- Three of these support the base plate of a lift cylinder inside a truck's fork. Each reaches inward from an upright fork wall.
- The cylinder presses its base down with up to 105 kN. The worst-placed pad takes 48 kN of it.
- The base plate begins 15 mm from the wall. Over each pad it has three M12 threads, open downward, 60 apart on a line 38 from the wall.
- The base must be removable, and must not be twisted by the welded fork.
- Nothing may hang below the fork's underside, which runs 30 mm above the floor.
- Pad and base together have 40 mm of height, counted from that underside.
- Wet floors and dirt from below. 72 a year.

The pad is a short cantilever, so its thickness at the wall decides. It is cut from 20 mm S355, 180 along the wall and 60 deep, and welded along its back edge. The base bears on it about 37 mm out, so 48 kN gives 1.8 kN m. On 180 × 20² / 6 = 12,000 mm³ that is 150 MPa.

Three holes of 13.5 take M12 screws from below. They are countersunk to 26.9 across, so the heads end flush and the floor clearance stays whole. The sinks are under 7 mm deep and leave 13 mm of plate above them. The holes sit 22 from the free edge.

Of the 40 mm of height, 20 remain for the base's threads. Three separate small pads define a plane, so the base does not rock on a distorted fork. But each pad is 180 long and has three screws, so one that is welded askew would still bend the base. Shims must fill the gaps between pads and base before the screws are tightened.

The model, in CadQuery:

```python
"""Base pad. Its edge on y = 0 is welded to a wall of the fork; the screws come from below."""

import cadquery as cq

WEB = 20
CLEARANCE = {3: 3.2, 5: 5.5, 6: 6.6, 8: 9, 10: 11, 12: 13.5, 16: 17.5, 20: 22}  # ISO 273
SINK = 2.24  # countersink across, in thread diameters, ISO 10642
BASE_PAD = (180, 60, WEB)
PAD_SCREW_OUT = 38
PAD_SCREW_PITCH = 60
PAD_SCREWS = [(k * PAD_SCREW_PITCH, PAD_SCREW_OUT) for k in (-1, 0, 1)]

pad = (
    cq.Workplane("XY")
    .box(*BASE_PAD, centered=(True, False, False))
    .faces("<Z")
    .workplane(origin=(0, 0, 0))
    .pushPoints([(x, -y) for x, y in PAD_SCREWS])  # y runs backwards seen from below
    .cskHole(CLEARANCE[12], SINK * 12, 90)
)

result = pad
```
